Sixty times a year we need the hub of a swinging wiper, which spans a conveyor's discharge head and makes two arms move as one. It turns through 32 degrees on a fixed 16 mm rod between walls 770 mm apart, on a bronze bush 22 mm outside and 20 mm long at each end, and the arms are welded on 280 mm either side of the middle, through holes that admit up to 27 mm. If only one arm meets its stop, the tube passes on 26 N m; wet chips and coolant fall over it.

The tube has to clear the rod, seat two bushes and hold the arms in step. Standard pipe of 26.9 x 3.2 mm does all three. Its 20.5 mm bore clears the 16 mm rod by more than 2 mm all round, so only the bushes touch. Opened to 22 mm over 20 mm at each end, it still has 2.4 mm of wall round them.

Torsion is slight: 26,000 x 13.45 / 34,070 mm⁴ = 10 MPa. A solid bar would need drilling from end to end for nothing.

At 768 mm long, the tube has 1 mm of play at each wall, and the walls themselves locate the wiper sideways. S235 takes the arms' welds. The pipe is sawn to length and its ends are bored.

CAD program (FreeCAD, mm):

```python
"""Wiper tube."""

import FreeCAD as App
import Part
from FreeCAD import Vector

HALF = 390
WALL_T = 5
INSIDE = HALF - WALL_T
WIPER_TUBE, WIPER_WALL, WIPER_BUSH, WIPER_BUSH_L = 26.9, 3.2, 22, 20

start, end = 1 - INSIDE, INSIDE - 1
length = end - start

tube = Part.makeCylinder(WIPER_TUBE / 2, length, Vector(0, 0, start))
bore = Part.makeCylinder(WIPER_TUBE / 2 - WIPER_WALL, length, Vector(0, 0, start))
tube = tube.cut(bore)
for z in (start, end - WIPER_BUSH_L):
    tube = tube.cut(Part.makeCylinder(WIPER_BUSH / 2, WIPER_BUSH_L, Vector(0, 0, z)))

result = tube.removeSplitter()
Part.show(result)
```
